A filling gantry's bridge stands on two uprights outside its sheet-metal base. Inside the base, this block ties each upright to the floor plate.

Heights are from the floor plate's top, fore-and-aft positions from the upright's middle.
- The block's outer side lies against the side panel. Four M6 screws come through the panel at ±12 mm, at heights 32 and 92, and reach 11.8 mm past its inner face.
- Three M6 screws come up through the floor plate at 0 and ±24 mm, 10 mm inboard of the panel, and reach 12 mm into the block.

The belt drive can push each upright sideways with 63 N, 443 mm above the floor plate. Room: 22 mm inboard, 75 mm fore and aft, 110 mm high. It is dry in there. We need 240 a year, and weight counts, as two people lift the machine.

The push gives 63 x 0.443 = 28 N·m at the foot. The floor screws lie 10 mm from the block's edge, so prying puts about 930 N on each of the three, which is little for an M6.

I mill the block from 6061 plate, 20 x 65 x 107 mm. The 20 mm puts the floor screws on its centre line, and the side threads go right through, so they need no depth control. The foot's threads are blind, 13.5 mm deep for 12 mm of screw. The height leaves 15 mm above the upper side screws.

Between the four side screws the metal does little. A 36 mm hole there saves about 55 g and still leaves 11 mm to each thread. The block is symmetrical fore and aft, so one piece serves both sides.

The part in OpenSCAD (millimetres):

```openscad
// Post block, drawn on the machine's right side and in the machine's frame: z is up from the bench, y to the rear.
// The floor plate's top is at z = 23, the upright's middle at y = 382.5, the side panel's inner face at x = 216.8.

$fn = 96;
eps = 0.01;

SCREW_D = 6;
PITCH = 1;

SHEET = 1.2;  // thickness of the side panel
BASE_HALF = 218;
INNER_HALF = BASE_HALF - SHEET;
FOOT_H = 15;
CHASSIS_T = 8;
FLOOR = FOOT_H + CHASSIS_T;
POST_D = 65;
POST_Y = 382.5;
POST_BLOCK_T = 20;
POST_BLOCK_TOP = 130;
POST_BLOCK_WINDOW_Z = 85;
POST_BLOCK_WINDOW_D = 36;
POST_BLOCK_X = INNER_HALF - POST_BLOCK_T / 2;
POST_BLOCK_SCREW_LENGTH = 20;


// A hole up from the origin, open at its mouth.
module drill(d, depth) {
    translate([0, 0, -eps])
        cylinder(d = d, h = depth + eps);
}

// A hole to the left from the block's outer face, right through it.
module cross_hole(y, z, d) {
    translate([INNER_HALF, y, z])
        rotate([0, -90, 0])
            drill(d, POST_BLOCK_T + eps);
}

// A blind thread: 1.5 pitches past the tip, on a core hole 2 pitches deeper.
module tapped_hole(length, grip) {
    depth = length - grip + 1.5 * PITCH;
    drill(SCREW_D, depth);
    drill(SCREW_D - PITCH, depth + 2 * PITCH);
}


difference() {
    translate([INNER_HALF - POST_BLOCK_T, POST_Y - POST_D / 2, FLOOR])
        cube([POST_BLOCK_T, POST_D, POST_BLOCK_TOP - FLOOR]);

    cross_hole(POST_Y, POST_BLOCK_WINDOW_Z, POST_BLOCK_WINDOW_D);  // less mass

    // threads for the post's screws
    for (y = [-12, 12], z = [55, 115])
        cross_hole(POST_Y + y, z, SCREW_D);

    // threads for the screws up through the floor plate
    for (y = [-24, 0, 24])
        translate([POST_BLOCK_X, POST_Y + y, FLOOR])
            tapped_hole(POST_BLOCK_SCREW_LENGTH, CHASSIS_T);
}
```
